This part turns the draw bolt that clamps a 14 kg instrument head to its tripod. Angles run anticlockwise from x, seen from above, about the bolt's axis, with the clamp shut.

- Bolt: hexagon 8 across flats, 3.5 long, a corner on x, under a shoulder. A 12 mm washer and M4 screw hold your part up against it.
- Hand grip: its pocket is 12 x 4.2 with round ends, from radius 59 to 74, at -110°. The thumb pushes 40 N at radius 72.
- Opening is 45° anticlockwise. A fixed 4 mm pin at radius 38, -56°, must stop it there.
- A sprung 3 mm catch pin points inward at 115°. Its tip reaches radius 41, and retracts to 44.5. It must drop in at the shut position, yet allow 20° of further tightening.
- Room: 89 mm diameter, 10 mm high; the lever leaves through an opening that passes 8 mm.

500 a year, greased, 0 to 40 °C.

One flat plate can be lever, stop and catch rim together. It is laser cut from 4 mm stainless 420. The laser also leaves the sharp corners that a hexagonal hole needs. At 4 mm the plate is thicker than the 3.5 mm hexagon is long, so the washer clamps the plate and not the bolt's end.

The blank is 88 mm across with one side cut away along a straight line, flush with the lever's edge. After 45° that edge meets the stop pin. The line runs 4 mm from the centre and would break into the 8.1 mm hexagon, so a 24 mm hub closes round it.

The catch's notch is 3.5 mm deep at its ends and, as its floor is straight, 4.4 mm in the middle. It runs on for 20°, which leaves the lever free to tighten. With the clamp open, the full rim holds the catch back.

The lever is 8 mm wide. 40 N acts 28 mm beyond the rim: 1,120 N mm over 42.7 mm³ is 26 MPa.

The model, in FreeCAD:

```python
"""Lock plate. Turns the draw bolt by its hexagon; the lever stands out through the opening in the wall round it. The catch drops into the long notch as the clamp takes hold.

Open, its straight edge lies against the stop pin."""

import math

import FreeCAD as App
import Part
from FreeCAD import Vector

GLUE = 0.1
LOCK_T = 4
LOCK_D = 88
CATCH_TURN = 115
CATCH_PIN = 3
CATCH_STROKE = 3.5
LOCK_AT = -110
LOCK_SPARE = 20
LOCK_ARM_W = 8
LOCK_ARM_R = 74
LOCK_HUB = 24
DRAW_HEX = (8, 3.5)

ORIGIN = Vector(0, 0, 0)
Z = Vector(0, 0, 1)


def prism(points):
    return Part.Face(Part.makePolygon(points + points[:1])).extrude(Z * LOCK_T)


plate = Part.makeCylinder(LOCK_D / 2, LOCK_T)
beyond = Part.makeBox(LOCK_D, 2 * LOCK_D, LOCK_T, Vector(LOCK_ARM_W / 2, -LOCK_D, 0))
plate = plate.cut(beyond.rotated(ORIGIN, Z, LOCK_AT + 90))
plate = plate.fuse(Part.makeCylinder(LOCK_HUB / 2, LOCK_T))

notch_in = LOCK_D / 2 - CATCH_STROKE
notch_out = LOCK_D / 2 + CATCH_STROKE
notch_side = (CATCH_PIN + 0.3) / 2
first = App.Rotation(Z, CATCH_TURN)
last = App.Rotation(Z, CATCH_TURN + LOCK_SPARE)
plate = plate.cut(prism([
    first.multVec(Vector(notch_in, -notch_side, 0)),
    first.multVec(Vector(notch_out, -notch_side, 0)),
    last.multVec(Vector(notch_out, notch_side, 0)),
    last.multVec(Vector(notch_in, notch_side, 0)),
]))

arm = Part.makeBox(LOCK_ARM_R, LOCK_ARM_W, LOCK_T, Vector(0, -LOCK_ARM_W / 2, 0))
plate = plate.fuse(arm.rotated(ORIGIN, Z, LOCK_AT)).removeSplitter()

corners = [e for e in plate.Edges
           if e.BoundBox.ZLength > LOCK_T / 2 and abs(e.CenterOfMass.y) > 1]
plate = plate.makeFillet(0.5, corners)

hex_r = (DRAW_HEX[0] + GLUE) / 2 / math.cos(math.radians(30))
plate = plate.cut(prism([
    Vector(hex_r * math.cos(math.radians(60 * i)), hex_r * math.sin(math.radians(60 * i)), 0)
    for i in range(6)
]))

result = plate
Part.show(result)
```
